- Shaft of a servo motor with brake. Datum: the motor's flange face; rearward is positive.
- Output: plain end 32 k6, from -58 to 0, centre thread M12.
- Front bearing, bore 35, at 15 to 36, fixed both ways; shaft seal for 35 at 2.5 to 9.5.
- Rotor stack at 122 to 232, shrunk on from the front, bore 44.94, with key 14 x 9 x 100. A balancing ring, 6 thick with the same bore, at each end.
- Rear bearing, bore 30, at 306 to 322, its inner ring also fixed both ways.
- Brake hub, bore 25, at 338 to 368, between circlips, with key 8 x 7 x 28.
- Resolver rotor, bore 17, from 410.5, ahead of it a shim 17 x 24 x 0.5, both held by an M6 end screw.
- Loads: 108 Nm peak; 1,500 N across at -72; 125 Nm at the brake hub; 3,000 rpm. The rotor runs 1 mm from the stator.
- 3,000 a year.

Every seat is round and the diameters fall toward both ends, so the shaft is turned from C45 bar, and the seats are then ground. Before grinding, the seal's track from 2.5 to 9.5 is induction-hardened to 55 HRC: the lip runs on it at 5.5 m/s, and would wear a groove in soft C45.

The grinding wheel leaves a radius in an inner corner. At 232 and 410 it would hold the sharp-edged rotor stack and the resolver's shim off their shoulders, by up to that radius. So the 45 seat has an undercut DIN 509 F 0.6 x 0.3 at 232, and the 17 seat has F 0.4 x 0.2 at 410. The first leaves a ring 0.7 wide of the collar's face, enough to stop the stack, which its shrink fit then holds. The other corners stay plain: the bearings' edges are rounded and the rear balancing ring's are chamfered by 0.6, which clears the wheel's radius.

The largest diameter is a collar of 50, only 3 long, at 232. The rotor stack is pushed on from the front until it stops there, and the rear balancing ring comes from behind against its other face. Ahead of the 45 seat the shaft is 44, so the stack slides freely until it reaches its seat.

The front bearing sits between the 44 shoulder and a circlip, which locates the rotor. The groove there, 33 across, sees the worst bending: 1,500 N x 85.4 mm / 3,528 mm³ = 36 MPa. Even tripled for the notch, C45 stands that. The worst shear is 47 MPa, from 125 Nm in the 23.9 groove ahead of the brake hub. Between the bearings the side load bends the shaft by about 0.02 mm, small against the 1 mm gap.

The brake's seat has two circlip grooves and a keyway 4 deep. The tail steps down to 17, and its shoulder at 410 takes the resolver.

The part in FreeCAD (millimetres):

```python
"""Shaft."""

import math
import FreeCAD as App
import Part
from FreeCAD import Vector

PITCH = {3: 0.5, 4: 0.7, 5: 0.8, 6: 1, 8: 1.25, 10: 1.5, 12: 1.75}
TAP_DRILL = {3: 2.5, 4: 3.3, 5: 4.2, 6: 5, 8: 6.8, 10: 8.5, 12: 10.2}
CIRCLIP = {25: (23.9, 1.2, 1.3, 3), 30: (28.6, 1.5, 1.6, 3.5), 35: (33, 1.5, 1.6, 3.9)}  # DIN 471: groove, thickness, slot, depth
DRILL_POINT = 140
BEARING_GRIP = 0.01
FRONT_BEARING, FRONT_BEARING_AT = (35, 80, 21), 15  # 6307, the locating bearing
REAR_BEARING, REAR_BEARING_AT = (30, 62, 16), 306  # 6206, the floating bearing
SHEET_T, SHEETS, STACK_AT = 0.5, 220, 122
STACK_L = SHEET_T * SHEETS
BALANCE_T = 6
END_D, END_L, END_THREAD, END_THREAD_L = 32, 58, 12, 28  # shaft end 32 k6 x 58, centre hole DIN 332 D M12
END_GRIP = 0.01
SHOULDER_D, CORE_D, COLLAR_D, COLLAR_L, REAR_D = 44, 45, 50, 3, 36
BRAKE_SEAT_D, BRAKE_SEAT_AT, TAIL_D, TAIL_AT, TAIL_END, TAIL_THREAD = 25, 327, 17, 410, 434, 6
ROTOR_KEY, ROTOR_KEY_SUNK = (14, 9, 100), 5.5  # DIN 6885 A
BRAKE_KEY, BRAKE_KEY_SUNK = (8, 7, 28), 4  # DIN 6885 A
CORE_UNDERCUT, TAIL_UNDERCUT = (0.6, 0.3, 2.5, 2.1), (0.4, 0.2, 2, 1.1)  # DIN 509 F: radius, depth, width, height from its floor
BRAKE_HUB_L = 30
BRAKE_HUB_AT = 338


def outline(points):
    """A closed outline; a third number rounds that corner."""
    corners = [Vector(p[0], 0, p[1]) for p in points]
    runs = []
    for i, p in enumerate(points):
        corner = corners[i]
        if len(p) > 2:
            back = (corners[i - 1] - corner).normalize()
            ahead = (corners[(i + 1) % len(corners)] - corner).normalize()
            half = back.getAngle(ahead) / 2
            reach = p[2] / math.tan(half)
            middle = corner + (back + ahead).normalize() * (p[2] / math.sin(half) - p[2])
            runs.append([corner + back * reach, middle, corner + ahead * reach])
        else:
            runs.append([corner])
    edges = []
    for i, run in enumerate(runs):
        edges.append(Part.LineSegment(runs[i - 1][-1], run[0]).toShape())
        if len(run) > 1:
            edges.append(Part.Arc(*run).toShape())
    return Part.Face(Part.Wire(edges))


def turned(points):
    """Half a section of (radius, z), revolved about Z."""
    return outline(points).revolve(Vector(0, 0, 0), Vector(0, 0, 1), 360)


def ring(bore, outside, z0, z1):
    a, b = bore / 2, outside / 2
    return turned([(a, z0), (b, z0), (b, z1), (a, z1)])


def drill_depth(thread, depth):
    return depth + 3 * PITCH[thread]


def tapped_hole(thread, depth):
    """A blind thread down from z = 0, with its core hole and the drill's point."""
    core, deep = TAP_DRILL[thread] / 2, drill_depth(thread, depth)
    return turned([(0, 0), (thread / 2, 0), (thread / 2, -depth), (core, -depth), (core, -deep), (0, -deep - core / math.tan(math.radians(DRILL_POINT / 2)))])


def undercut(r, z, way, radius, depth, width, height):
    """Relief for the grinding wheel, where a seat of radius r meets a shoulder at z; way is 1 for a seat behind its shoulder, -1 for one ahead."""
    floor = r - depth
    return [(r, z + way * width), (floor, z + way * (width - depth / math.tan(math.radians(15)))),
            (floor, z - way * height * math.tan(math.radians(8)), radius), (floor + height, z)]


BORE_CLIP_AT = FRONT_BEARING_AT + FRONT_BEARING[2]
CORE_FROM, CORE_TO = STACK_AT - BALANCE_T - 1, STACK_AT + STACK_L
REAR_PLATE_AT = CORE_TO + COLLAR_L  # the stack stops on the collar's front, the rear balancing plate on its back
REAR_PLATE_TO = REAR_PLATE_AT + BALANCE_T + 1
END_R, FRONT_SEAT_R, CORE_R = (END_D + END_GRIP) / 2, (FRONT_BEARING[0] + BEARING_GRIP) / 2, CORE_D / 2
REAR_SEAT_R, BRAKE_SEAT_R, TAIL_R = (REAR_BEARING[0] + BEARING_GRIP) / 2, BRAKE_SEAT_D / 2 - 0.01, TAIL_D / 2 - 0.01
SHAFT_FRONT = [(END_R - 1, -END_L), (END_R, 1 - END_L), (END_R, 0), (FRONT_SEAT_R - 0.6, 0), (FRONT_SEAT_R, 1.5), (FRONT_SEAT_R, BORE_CLIP_AT), (SHOULDER_D / 2 - 0.5, BORE_CLIP_AT),
               (SHOULDER_D / 2, BORE_CLIP_AT + 0.5), (SHOULDER_D / 2, CORE_FROM - 2), (CORE_R, CORE_FROM), *undercut(CORE_R, CORE_TO, -1, *CORE_UNDERCUT), (COLLAR_D / 2, CORE_TO)]
SHAFT_REAR = [(TAIL_R - 0.5, TAIL_END), (TAIL_R, TAIL_END - 0.5), *undercut(TAIL_R, TAIL_AT, 1, *TAIL_UNDERCUT), (BRAKE_SEAT_R - 1, TAIL_AT), (BRAKE_SEAT_R, TAIL_AT - 1), (BRAKE_SEAT_R, BRAKE_SEAT_AT),
              (REAR_SEAT_R - 0.8, BRAKE_SEAT_AT), (REAR_SEAT_R, BRAKE_SEAT_AT - 0.8), (REAR_SEAT_R, REAR_BEARING_AT), (REAR_D / 2 - 0.5, REAR_BEARING_AT), (REAR_D / 2, REAR_BEARING_AT - 0.5),
              (REAR_D / 2, REAR_PLATE_TO + 6), (CORE_R - 0.5, REAR_PLATE_TO + 2), (CORE_R, REAR_PLATE_TO), (CORE_R, REAR_PLATE_AT), (COLLAR_D / 2, REAR_PLATE_AT)]
CLIP_GROOVES = [(35, FRONT_BEARING_AT - CIRCLIP[35][2]), (30, REAR_BEARING_AT + REAR_BEARING[2]), (25, BRAKE_HUB_AT - CIRCLIP[25][2]), (25, BRAKE_HUB_AT + BRAKE_HUB_L)]
KEYWAYS = [(ROTOR_KEY, CORE_D / 2, ROTOR_KEY_SUNK, STACK_AT + STACK_L / 2), (BRAKE_KEY, BRAKE_SEAT_D / 2, BRAKE_KEY_SUNK, BRAKE_HUB_AT + BRAKE_HUB_L / 2)]
END_CENTRE_D, TAIL_CENTRE_D, TAIL_THREAD_L = 18, 9, 16


def keyway(key, r, sunk, station):
    """A round-ended keyway, on the shaft's +X side, from its floor outwards."""
    width, height, length = key
    x, w = r - sunk, width / 2
    z0, z1 = station - length / 2, station + length / 2
    slot = Part.Wire([
        Part.LineSegment(Vector(x, w, z0 + w), Vector(x, w, z1 - w)).toShape(),
        Part.Arc(Vector(x, w, z1 - w), Vector(x, 0, z1), Vector(x, -w, z1 - w)).toShape(),
        Part.LineSegment(Vector(x, -w, z1 - w), Vector(x, -w, z0 + w)).toShape(),
        Part.Arc(Vector(x, -w, z0 + w), Vector(x, 0, z0), Vector(x, w, z0 + w)).toShape(),
    ])
    return Part.Face(slot).extrude(Vector(height, 0, 0))


shaft = turned([(0, END_CENTRE_D / 2 * math.sqrt(3) - END_L), (END_CENTRE_D / 2, -END_L), *SHAFT_FRONT, *SHAFT_REAR[::-1],
                (TAIL_CENTRE_D / 2, TAIL_END), (0, TAIL_END - TAIL_CENTRE_D / 2 * math.sqrt(3))])
for d, z in CLIP_GROOVES:
    shaft = shaft.cut(ring(CIRCLIP[d][0], d + 1, z, z + CIRCLIP[d][2]))
for key, r, sunk, station in KEYWAYS:
    shaft = shaft.cut(keyway(key, r, sunk, station))

end_hole = tapped_hole(END_THREAD, END_THREAD_L)
end_hole.Placement = App.Placement(Vector(0, 0, -END_L), App.Rotation(Vector(1, 0, 0), 180))
shaft = shaft.cut(end_hole)
shaft = shaft.cut(tapped_hole(TAIL_THREAD, TAIL_THREAD_L).translated(Vector(0, 0, TAIL_END)))

result = shaft
Part.show(result)
```
